A free-running wheel of an underwater floor robot needs a grip surface that won't mark pool tiles; 80,000 are wanted each year. Measured from the wheel's outer face, the ABS disc has a flange of 37 mm radius and 3 mm thickness, then a drum of 34.6 mm radius back to 25 mm. Its face has a ring groove from 32.3 to 35 mm radius, 1.2 deep, with eight 2.5 mm holes that break out at the drum beneath the flange. The axle stands 42 mm above the floor, and the wheel turns in a well of 46 mm radius. In air each wheel carries about 16 N, under water about 3 N, in chlorinated water and sand.

Grip at only 3 N calls for a soft material, so the tyre is TPE, moulded straight over the disc. It doesn't rely on adhesion alone: the melt runs through the eight holes into the face groove and locks the tyre round the flange.

The outside is crowned, from 40 mm radius at the edges to 42 in the middle, which sets the axle's height and leaves 4 mm to the well. Over the drum the rubber is up to 7.5 mm thick.

Each side has 24 notches, 4.6 mm wide and up to about 1.2 deep, which end 8.5 mm in from the edge. The two rows are staggered by half a pitch, so that their edges meet the floor in turn when the wheel carries its 16 N in air. They leave an unbroken band of 8 mm in the middle, where the mould parts on the crown. Under water this band bears alone on a flat tile: at 3 N, rubber of about 3 MPa flattens only some 3 mm to each side of the middle. The grip there comes from the soft rubber, and the notches help only at joints and on uneven ground. The notches open toward the sides and so draw freely from both halves.

The model, in CadQuery:

```python
"""Tyre."""

import math
import cadquery as cq

WALL = 3
WHEEL_R = 42
WHEEL_WIDTH = 26
DISC_R = 37
DRUM_OUT_R = 34.6
KEY_R = (32.3, 35)
TREAD_NOTCHES = 24


def lean(height, draft=1.0):
    return height * math.tan(math.radians(draft))


def turned(points):
    """A solid of revolution about Z through (radius, z) corners."""
    return cq.Workplane("XZ").polyline(points).close().revolve(360, (0, 0, 0), (0, 1, 0))


def peg(d, z0, z1, draft=1.0):
    """A round boss or hole of diameter d at z0, narrowing toward z1."""
    return turned([(0, z0), (d / 2, z0), (d / 2 - lean(abs(z1 - z0), draft), z1), (0, z1)])


def tube(r0, r1, z0, z1, draft=1.0):
    """A ring-shaped wall or groove between two radii at z0, thinning toward z1."""
    thin = lean(abs(z1 - z0), draft)
    return turned([(r0, z0), (r1, z0), (r1 - thin, z1), (r0 + thin, z1)])


def around(shape, radius, start, count):
    """Copies of a shape, evenly spaced on a circle about Z."""
    return (
        cq.Workplane("XY")
        .polarArray(radius, start, 360, count)
        .eachpoint(lambda loc: shape.val().moved(loc))
    )


def tyre_keys():
    """The rubber that fills the disc's holes and joins the tyre to the ring in the face groove."""
    # the disc's eight holes, the first at 22.5 degrees
    return around(peg(2.5, -1, -5.5, 0.8), sum(KEY_R) / 2, 22.5, 8)


edge, back = WHEEL_R - 2, 1 - WHEEL_WIDTH
tyre = (
    cq.Workplane("XZ")
    .moveTo(edge, 0)
    .threePointArc((WHEEL_R, back / 2), (edge, back))
    .lineTo(DRUM_OUT_R - 0.25, back)
    .lineTo(DRUM_OUT_R, -WALL)
    .lineTo(DISC_R, -WALL)
    .lineTo(DISC_R, 0)
    .close()
    .revolve(360, (0, 0, 0), (0, 1, 0))
)

# tread notches from both rims, staggered by half a step
notch_in, notch_out = edge + 0.4, WHEEL_R + 2
notch_r = (notch_in + notch_out) / 2
notch = cq.Workplane("XY").rect(notch_out - notch_in, 4.6).extrude(8.5, taper=1)
tyre = tyre.cut(around(notch.mirror("XY"), notch_r, 0, TREAD_NOTCHES))
tyre = tyre.cut(
    around(notch.translate((0, 0, back)), notch_r, 0.5 * 360 / TREAD_NOTCHES, TREAD_NOTCHES)
)

tyre = tyre.union(tube(*KEY_R, 0, -1.2)).union(tyre_keys())

result = tyre
```
